Where a robot's lines enter its rolling forearm they part at a connector, and this part holds that connector in the elbow and clamps the lines on both sides of it, so that no twist reaches the contacts. Take the roll axis as x, with the connector's middle at zero: the elbow has two lugs with M4 threads at x = 51, y = ±45, their tops 10.5 mm below the axis, in an opening 106 mm wide, and a cable sleeve ends at x = −46.8. The lugs also hold M4 earth terminals, 8 mm across, at x = 38, y = ±45, and a short wire runs from the one at y = −45 to the connector. The connector's foot takes M3 screws at y = ±15; each clamp has a 57 x 12 mm foot with M4 screws 46 mm apart and holds a bundle 15 mm high, centred on the axis. Allow 20 N of pull on the lines, and removal from behind for belt changes; 1,500 a year.

The lugs are only at the rear, so the bridge is a flat cantilever that draws straight out once the rear clamp is off, the connector's earth wire is unscrewed from its lug and two screws are undone, with the connector and front clamp still on it. The forearm is earthed through that wire, so it goes back on before the power does.

It is laser cut from 3.04 mm steel and zinc plated. This thickness puts the 15 mm bundle on the roll axis, and it gives M3 six pitches of thread and M4 four, so no nuts are needed.

A rear bar 102 mm long spans the lugs and carries one clamp. An 18 mm strip runs forward to a 57 mm bar for the other clamp at x = −36, and ends 4.8 mm short of the sleeve. Between them a 14 x 40 mm pad takes the connector.

With 20 N at the front clamp, the strip's root sees 20 × 80.5 / 27.7 = 58 MPa, well within mild steel.

The model, in build123d:

```python
"""Harness bridge. Its underside, which lies on the lugs, is at z = 0; the roll axis runs 10.54 above it."""

import math
from collections import namedtuple
from functools import cache
from build123d import *

ELBOW_OFFSET = 50
CLEARANCE = {3: 3.4, 4: 4.5, 5: 5.5, 6: 6.6, 8: 9}
SLOT = 3
LASER_PLAY = 0.5
PULL_HOLE = 5
Motor = namedtuple("Motor", "name watts frame flange pilot pcd m shaft reach stator brake encoder grams")
M750 = Motor("750 W motor", 750, 80, 8, 70, 90, 6, 19, 35, 62, 28, 38, 3000)
M400 = Motor("400 W motor", 400, 60, 7, 50, 70, 5, 14, 23.5, 62, 30, 28, 1600)
M100 = Motor("100 W motor", 100, 40, 5, 30, 46, 3, 8, 25, 50, 24, 27, 630)
Belt = namedtuple("Belt", "pitch width teeth driven driver")
BELT = {"J1": Belt(5, 12, 73, 40, 32), "J3": Belt(5, 9, 93, 25, 20), "J4": Belt(5, 9, 47, 32, 20), "J5": Belt(3, 6, 94, 24, 24), "J6": Belt(3, 6, 124, 24, 24)}
BAY_OPEN = 43
BOTTOM_RECESS = 202
BOTTOM_HALF = 58
BOTTOM_END = 142
BAY_SCREWS = [(x, y) for x in (-53, 53) for y in (113, 129)]
HOOD_POSTS = [(-14, 134), (14, 134)]
AIR_THREAD = 12
PANEL = (114, 36)
PANEL_THICK = 1.52
PANEL_POSTS = [(-52, 0), (52, 0)]
PANEL_PITCHES, PANEL_ROWS = (23, 18), (("Hand", "J6", "J5", "J4"), ("J1", "J2", "J3"))
PANEL_PLUGS = {name: ((1.5 - k) * PANEL_PITCHES[0], (row - 0.5) * PANEL_PITCHES[1]) for row, names in enumerate(PANEL_ROWS) for k, name in enumerate(names)}
PANEL_COUPLING = (18, 10, 16, 4)
PANEL_PLAY = 0.4
BATTERY_BOARD = (54, 46)
BOARD_THICK = 1.6
SADDLE = (27, 15, 12, 57)
SADDLE_SCREWS = 23
J3_PLATE_SCREWS = [(x, z) for x in (-38, 38) for z in (-13, 13)]
ELBOW_SHELF_SCREWS = [(y, z) for y in (-28, 28) for z in (-12, 9)]
ELBOW_SADDLE = 51
J4_SADDLE = -36
BRIDGE_HALF = 45
BRIDGE_THICK = 3.04
PLATE = (115, 72)
PLATE_HOLE = (34, 14)
PLATE_SCREWS = [(x, y) for x in (-53, 53) for y in (-31, 31)]
WRIST_PLATE_SCREWS = [(x, z) for x in (-13, 13) for z in (-29, 29)]
HAND_BOARD, HAND_BOARD_AT, AIR_OUTLETS = (42, 40), -25, [(10, 10), (10, -10)]  # on the forearm's bottom plate
HAND_SOCKETS = [(38, -18.5), (38, 18.5)]
HAND_THREAD = 8
MOTOR_PLATE = {"J1": 6.35, "J3": 4.76, "J4": 3.04, "Wrist": 3.04}
BOTTOM_THICK, TOP_THICK, UNDER_THICK = 2.28, 1.52, 3.04
COUPLINGS = {"Motor coupling": (18, 10), "Forearm coupling": (22, 18)}
CUT = Mode.SUBTRACT


def polar(pcd, n, start=0, centre=(0, 0)):
    turns = [math.radians(start + k * 360 / n) for k in range(n)]
    return [(centre[0] + pcd / 2 * math.cos(t), centre[1] + pcd / 2 * math.sin(t)) for t in turns]


def coupling_screws(name):
    return polar(COUPLINGS[name][0] + 8, 2)


def shifted(points, du, dv):
    return [(u + du, v + dv) for u, v in points]


def rounded(u, v, radius):
    with BuildSketch() as sketch:
        with Locations((sum(u) / 2, sum(v) / 2)):
            RectangleRounded(abs(u[1] - u[0]), abs(v[1] - v[0]), radius)
    return sketch.sketch


def pitch_radius(belt, teeth):
    return teeth * belt.pitch / (2 * math.pi)


def span(belt):
    """The distance between the pulleys at which the belt is taut."""
    big, small = pitch_radius(belt, belt.driven), pitch_radius(belt, belt.driver)
    centres = 100
    for _ in range(20):
        slant = math.asin((big - small) / centres)
        centres = (belt.teeth * belt.pitch - big * (math.pi + 2 * slant) - small * (math.pi - 2 * slant)) / (2 * math.cos(slant))
    return centres


J1_MOTOR = span(BELT["J1"])
J4_MOTOR = ELBOW_OFFSET - span(BELT["J4"])


def corners(size, inset=4):
    return [(u * (size[0] / 2 - inset), v * (size[1] / 2 - inset)) for u in (-1, 1) for v in (-1, 1)]


BOTTOM_SCREWS = polar(187, 6) + [(-50.5, 130), (50.5, 130)]
BOTTOM_SCREWS = [p for p in BOTTOM_SCREWS if not 60 < p[1] < 100]


def keyhole(d, half, reach):
    with BuildSketch() as sketch:
        Circle(d / 2)
        add(rounded((-half, half), (0, reach), 10))
    return sketch.sketch


BRIDGE_SCREWS = [(ELBOW_SADDLE, -BRIDGE_HALF), (ELBOW_SADDLE, BRIDGE_HALF)]
Flat = namedtuple("Flat", "thick outline holes slots threads", defaults=((), (), ()))
HAND_BOARD_SCREWS = shifted(corners(HAND_BOARD), HAND_BOARD_AT, 0)


def centred(size, radius):
    with BuildSketch() as sketch:
        Rectangle(*size)
        if radius:
            fillet(sketch.vertices(), radius)
    return sketch.sketch


def motor_plate(thick, outline, motor, screws, m, turn, threads=()):
    """A spring balance pulls it by two holes, each between two slots; J1's is pulled by its posts."""
    pairs = [] if threads else [screws[:2], screws[2:]] if turn else [screws[::2], screws[1::2]]
    pulls = [([((a[0] + b[0]) / 2, (a[1] + b[1]) / 2)], PULL_HOLE) for a, b in pairs]
    return Flat(thick, outline, [([(0, 0)], motor.pilot + LASER_PLAY), *pulls], [(screws, CLEARANCE[m], turn)], [(polar(motor.pcd, 4, 45), motor.m), *threads])


@cache
def flats():
    with BuildSketch() as tee:
        add(rounded((1 - BAY_OPEN, BAY_OPEN - 1), (-42, 30), 6))
        add(rounded((-61, 61), (104 - J1_MOTOR, 140 - J1_MOTOR), 4))
    with BuildSketch() as panel:
        add(centred(PANEL, 3))
        with Locations(*PANEL_PLUGS.values()):
            Rectangle(PANEL_COUPLING[0] + PANEL_PLAY, PANEL_COUPLING[1] + PANEL_PLAY, mode=CUT)
    with BuildSketch() as bridge:
        add(rounded((-7, 7), (-20, 20), 3))
        add(rounded((J4_SADDLE, ELBOW_SADDLE), (-9, 9), 1))
        add(rounded((J4_SADDLE - SADDLE[2] / 2, J4_SADDLE + SADDLE[2] / 2), (-SADDLE[3] / 2, SADDLE[3] / 2), 3))
        add(rounded((ELBOW_SADDLE - 6.5, ELBOW_SADDLE + 6.5), (-BRIDGE_HALF - 6, BRIDGE_HALF + 6), 3))
    bridge_threads = [*[(polar(2 * SADDLE_SCREWS, 2, 90, (x, 0)), 4) for x in (ELBOW_SADDLE, J4_SADDLE)], ([(v, u) for u, v in coupling_screws("Forearm coupling")], 3)]
    return {
        "Plug panel": Flat(PANEL_THICK, panel.sketch, [(PANEL_POSTS, CLEARANCE[4])]),
        "Harness bridge": Flat(BRIDGE_THICK, bridge.sketch, [(BRIDGE_SCREWS, CLEARANCE[4])], (), bridge_threads),
        "Bottom plate": Flat(BOTTOM_THICK, keyhole(BOTTOM_RECESS - 1, BOTTOM_HALF - 0.5, BOTTOM_END - 0.5), [(BOTTOM_SCREWS, CLEARANCE[4])]),
        "J1 motor plate": motor_plate(MOTOR_PLATE["J1"], tee.sketch, M750, shifted(BAY_SCREWS, 0, -J1_MOTOR), 5, 90, [(shifted(HOOD_POSTS, 0, -J1_MOTOR), 4)]),
        "J3 motor plate": motor_plate(MOTOR_PLATE["J3"], centred((90, 64), 22), M400, J3_PLATE_SCREWS, 5, 90),
        "J4 motor plate": motor_plate(MOTOR_PLATE["J4"], centred((70, 42), 4), M100, shifted(ELBOW_SHELF_SCREWS, 0, -J4_MOTOR), 4, 90),
        "Wrist motor plate": motor_plate(MOTOR_PLATE["Wrist"], centred((42, 70), 4), M100, WRIST_PLATE_SCREWS, 4, 0),
        "Forearm top plate": Flat(TOP_THICK, centred(PLATE, 2), [(PLATE_SCREWS, CLEARANCE[3]), ([(PLATE_HOLE[0], 0)], PLATE_HOLE[1])]),
        "Forearm bottom plate": Flat(UNDER_THICK, centred(PLATE, 2), [(PLATE_SCREWS, CLEARANCE[3]), (HAND_SOCKETS, HAND_THREAD + LASER_PLAY), (AIR_OUTLETS, AIR_THREAD + LASER_PLAY)], (), [(HAND_BOARD_SCREWS, 3)]),
        "Battery board": Flat(BOARD_THICK, centred(BATTERY_BOARD, 2), [(corners(BATTERY_BOARD), 3.2)]),
        "Hand board": Flat(BOARD_THICK, centred(HAND_BOARD, 2), [(corners(HAND_BOARD), 3.2)]),
    }


def pierced(flat, threads=True):
    with BuildSketch() as sketch:
        add(flat.outline)
        for points, d in [*flat.holes, *flat.threads * threads]:
            with Locations(*points):
                Circle(d / 2, mode=CUT)
        for points, width, turn in flat.slots:
            with Locations(*points):
                SlotCenterToCenter(SLOT, width, turn, mode=CUT)
    return sketch.sketch


def plate(name):
    with BuildPart() as part:
        extrude(pierced(flats()[name]), amount=flats()[name].thick)
    return part.part


@cache
def make_harness_bridge():
    return plate("Harness bridge")


result = make_harness_bridge()
```
